In a peristaltic pump three rollers squeeze a tube against a round race. This part carries them and is driven directly by a stepper. 200 a year.

Datum: its lower face, on the motor's axis.
- The motor's 5 mm shaft has a flat and ends 15.5 mm up. A key can reach in from the side at 10.5 mm.
- The race has a radius of 28 mm, and the rollers must leave 2.7 mm for the tube. They are 16 mm across and, with their shims, 19.8 mm long.
- They run on 4 mm pins, 26 mm long, which must not turn or creep.
- The tube's space lies from 3 to 23 mm up. Below it the housing has a radius of 26 mm, and above it the cover has 24 mm, up to 26.5 mm.
- A bearing of 10 x 19 x 5 mm sits on this part from 27 mm up and takes about 30 N. The cover slides over it, and comes off when the tube is changed.
- Torque is 0.3 N m, at most 0.6.

The motor's shaft ends halfway up, so the rotor must be one stiff piece that reaches from it to the upper bearing. I turn it from 6061 bar, with bore and journal in one chucking so that they run true.

Two cheeks, 3 mm thick and 20 mm apart, hold the rollers with 0.2 mm of end play. The pins lie at 28 - 2.7 - 8 = 17.3 mm from the axis. Cheeks 46 mm across leave 3.7 mm of metal outside each pin, clear the cover by 1 mm and let the rollers stand 2.3 mm proud. The pin holes are 3.97 mm, a press fit.

The core between the cheeks is 15 mm thick. It clears the rollers by 1.8 mm and gives an M3 set screw a good length of thread. That screw bears on the shaft's flat, between two rollers. On top, a 1 mm shoulder of 12.5 mm touches only the bearing's inner ring, and the journal is 10.01 mm for a light press.

The part in CadQuery (millimetres):

```python
"""Pump rotor."""

import math
import cadquery as cq

KEY_Z = 19
ROTOR_Z, ROTOR_D, ROTOR_CORE, CHEEK_T, ROTOR_GAP = 8.5, 46, 15, 3, 20
JOURNAL_D, JOURNAL_SHOULDER, JOURNAL_BEARING = 10.01, (12.5, 1), (10, 19, 5)  # 6800; it takes 30 of the rollers' 55 N off the motor
ROLLER_ORBIT = 17.3
ROLLER_ANGLES = (0, 120, 240)
PIN_BORE = 3.97
ROTOR_BORE = 5.02


def turned(profile):
    """A piece revolved about z from its half outline of (radius, z)."""
    return cq.Workplane("XZ").polyline(profile).close().revolve(360, (0, 0), (0, 1))


ROTOR_H = 2 * CHEEK_T + ROTOR_GAP
JOURNAL_Z = ROTOR_H + JOURNAL_SHOULDER[1]
ROTOR_TOP = JOURNAL_Z + JOURNAL_BEARING[2]
ROLLER_AT = [(ROLLER_ORBIT * math.cos(math.radians(a)), ROLLER_ORBIT * math.sin(math.radians(a))) for a in ROLLER_ANGLES]

rim, core, bore, journal, shoulder = ROTOR_D / 2, ROTOR_CORE / 2, ROTOR_BORE / 2, JOURNAL_D / 2, JOURNAL_SHOULDER[0] / 2
rotor = turned([(bore + 0.3, 0), (rim - 0.5, 0), (rim, 0.5), (rim, CHEEK_T), (core, CHEEK_T), (core, ROTOR_H - CHEEK_T), (rim, ROTOR_H - CHEEK_T),
                (rim, ROTOR_H - 0.5), (rim - 0.5, ROTOR_H), (shoulder, ROTOR_H), (shoulder, JOURNAL_Z), (journal, JOURNAL_Z),
                (journal, ROTOR_TOP - 0.5), (journal - 0.5, ROTOR_TOP), (bore, ROTOR_TOP), (bore, 0.3)])
rotor = rotor.cut(cq.Workplane("XY").pushPoints(ROLLER_AT).circle(PIN_BORE / 2).extrude(ROTOR_H))
rotor = rotor.cut(
    cq.Workplane("YZ", origin=(-core, 0, KEY_Z - ROTOR_Z)).circle(1.5).extrude(core)  # M3 set screw, on the shaft's flat
)

result = rotor
```
